- Soft face for the metal bumper at each end of a camera car, so that a creeping car does not mark walls, doors or scenery.
- The bumper's front is 290 mm long and 22 mm high. Its long edges are rounded with a 2 mm radius, so 18 mm of the height is flat.
- Two flush screw heads lie in that face, 28 mm to either side of its middle.
- The strip is glued to that face, which is anodised aluminium.
- The car can push with 163 N, at worst against a narrow edge.
- Sun, rain, 0 to 40 °C.
- The car's length has room for up to 10 mm here.
- Quantity: 120 a year.

I make the strip 18 mm high, so it fills the flat of the bumper and no edge lifts over the rounding. At 288 mm long it stops 1 mm short of each end. Corner radii of 3 mm give peeling no sharp point to start from.

The thickness is 4 mm. If the car pushes with 163 N on a 10 mm wide door edge, 180 mm² of rubber carries 0.9 MPa. A medium rubber then gives roughly 1 mm and keeps the metal away. It protects surfaces; it does not absorb a crash.

EPDM withstands sun and rain. Many glues hold poorly on it, so its back is roughened and wiped clean, and a contact adhesive made for EPDM and metal is used. A flat shape cut by laser from sheet needs no mould or die. The strip has no holes and covers the screw heads, so it must be peeled off before they can be reached.

The part in OpenSCAD (millimetres):

```openscad
// Bumper strip.

$fn = 96;

BUMPER_L = 290;
BUMPER_H = 22;
RUBBER_T = 4;
CORNER_R = 3;

module rounded_rectangle(size, r) {
    offset(r = r)
        square([size.x - 2 * r, size.y - 2 * r], center = true);
}

linear_extrude(height = RUBBER_T)
    rounded_rectangle([BUMPER_L - 2, BUMPER_H - 4], CORNER_R);
```
